- Turns with a robot's free rear wheel and gives a fixed sensor its pulses: at least one per 100 mm of travel. The wheel's rolling radius is 185 mm.
- Datum: the chassis wall's outer face, and the wheel's axis.
- Sensor: inductive, 12 mm diameter, 70 mm from the axis, its face 4 mm out from the wall. It is sure of mild steel within 1.6 mm.
- Hub: its end face is 8 mm out from the wall and 78 mm in diameter, with three M5 threads on a 64 mm circle. A shaft seal fills its 52 mm bore.
- A fixed collar of 44 mm diameter reaches 5 mm out from the wall.
- Slurry splashes; speed under 4 rpm.
- 800 a year.

One pulse per 100 mm from a 1,162 mm circumference needs 12 teeth, which gives 97 mm.

The sensor wants a target as wide as itself, so each tooth is 12 mm wide. At 70 mm radius that leaves gaps of about 24 mm, wide enough for the signal to drop out. The teeth run from 58 to 82 mm radius, so the sensor looks at their middle.

The material is mild steel, because stainless would shorten the sensor's range; zinc plating deals with the splashes. A flat 3 mm disc on the hub's face leaves a 1 mm gap to the sensor, inside the sure 1.6. It is laser-cut in one pass.

The 52 mm bore leaves the seal uncovered and clears the collar. Low button-head screws, 2.75 mm high, stay 2.25 mm off the wall.

The model, in FreeCAD:

```python
"""Pulse disc. z runs outward along the wheel's axis; z = 0 is the disc's face towards the chassis wall, 5 mm out from the wall."""

import math
import FreeCAD as App
import Part
from FreeCAD import Vector

CLEAR = {4: 4.5, 5: 5.5, 6: 6.6, 8: 9, 10: 11}  # ISO 273 clearance holes
B6205 = (25, 33.6, 52, 15)
PULSE_T, PULSE_R, PULSE_TEETH, PULSE_TOOTH, PULSE_PCD = 3, 70, 12, 12, 64  # IEC 60947-5-2 wheel for an M12 sensor: teeth 12, gaps 24


def polar(radius, degrees):
    return Vector(radius * math.cos(math.radians(degrees)), radius * math.sin(math.radians(degrees)), 0)


def bolt_circle(diameter, count):
    return [polar(diameter / 2, (k + 0.5) * 360 / count) for k in range(count)]


disc = Part.makeCylinder(PULSE_R - PULSE_TOOTH, PULSE_T)

tooth = Part.makeBox(4 * PULSE_TOOTH, PULSE_TOOTH, PULSE_T, Vector(PULSE_R - 3 * PULSE_TOOTH, -PULSE_TOOTH / 2, 0))
corners = [e for e in tooth.Edges if e.BoundBox.ZLength > PULSE_T / 2]
tooth = tooth.makeFillet(2, corners)
teeth = [tooth.rotated(Vector(0, 0, 0), Vector(0, 0, 1), k * 360 / PULSE_TEETH) for k in range(PULSE_TEETH)]
disc = disc.multiFuse(teeth).removeSplitter()

holes = [Part.makeCylinder(B6205[2] / 2, PULSE_T)]
holes += [Part.makeCylinder(CLEAR[5] / 2, PULSE_T, p) for p in bolt_circle(PULSE_PCD, 3)]

result = disc.cut(holes)
Part.show(result)
```
